At the top of a soldering iron, a plug and its cap ride up and down with the tube that carries the heater. The plug base joins them to that tube. Datum: the tube's axis, at the base's underside in its lowest position.

- Tube: 7.96 mm, ending 7.5 mm up. It strokes 12 mm upward.
- A fixed cup ends 0.5 mm below the datum.
- An 11 mm socket and the cap stand on top, 6 mm up. The cap is 28 mm square, centred at X −4, with 2.5 mm side walls and an M2.5 screw from front and back at X −8.5, 9.5 mm up.
- Two 3 mm pins at X −17, Y ±11 slide in the housing's lid and must stop the base from turning under the cable's pull.
- A switch, 13 mm up and facing the axis from Y −16.5, must see the raised base from 0.5 mm away.
- 40 a year.

The base has to grip the tube, carry the cap and show itself to the switch within 6 mm of height. I mill it from 6061 as a plate of 36 × 32 mm with two lugs standing on it.

An 8 mm bore takes the tube, and an M3 set screw from the front edge clamps it, so the base comes off for service. The two guide pins are pressed into 2.97 mm holes. They stand 17 mm to the left, which gives them leverage against the cable's pull.

The lugs rise 6.5 mm inside the cap, 0.1 mm clear of its side walls, and carry the M2.5 threads. The cap then needs no flange. The socket stands just to the right of the lugs, and its leads pass through the 12 mm between them.

The front edge lies at 16 mm, 2 mm ahead of the cap. Only the raised base therefore comes within 0.5 mm of the switch; the cap stays 2.5 mm away.

CAD program (OpenSCAD, mm):

```openscad
// Plug base. Rides on the quill with the socket and the cap, so no lead bends inside; the cable's loop takes the stroke.

$fn = 96;

LEAD = 0.4;  // lead-in of bores and shaft ends
BASE_T = 6;
CAP_W = 28;
CAP_WALL = 2.5;
BASE_HALF = 16;
BASE_PINS = [[-17, -11], [-17, 11]];
CAP_SCREW_X = -8.5;
CAP_SCREW_Z = 3.5;

inner = CAP_W / 2 - CAP_WALL - 0.1;
eps = 0.01;

// A rectangle from corner a to corner b, its corners chamfered by c.
module chamfered_rectangle(a, b, c) {
    hull() {
        translate(a + [c, 0]) square(b - a - [2 * c, 0]);
        translate(a + [0, c]) square(b - a - [0, 2 * c]);
    }
}

// A through hole up from z = 0; lead: chamfer at the mouth.
module bore(d, depth, lead) {
    translate([0, 0, -eps])
        cylinder(d = d, h = depth + 2 * eps);
    translate([0, 0, -eps])
        cylinder(r1 = d / 2 + lead + eps, r2 = d / 2, h = lead + eps);
}

// A lug for the cap, with its screw hole
module lug() {
    difference() {
        translate([CAP_SCREW_X - 3, 6, BASE_T - eps])
            cube([6, inner - 6, 6.5 + eps]);
        translate([CAP_SCREW_X, inner + eps, BASE_T + CAP_SCREW_Z])
            rotate([90, 0, 0])
                cylinder(d = 2.5, h = inner - 6 + 2 * eps);
    }
}

module base() {
    difference() {
        linear_extrude(BASE_T)
            chamfered_rectangle([-21, -BASE_HALF], [15, BASE_HALF], 1.5);

        bore(8, BASE_T, LEAD);

        // M3 from the front edge into the bore
        translate([0, 0, BASE_T / 2])
            rotate([90, 0, 0])
                cylinder(d = 3, h = BASE_HALF + eps);

        for (p = BASE_PINS)
            translate(p) bore(2.97, BASE_T, 0.3);
    }

    // lugs for the cap
    lug();
    mirror([0, 1, 0]) lug();
}

base();
```
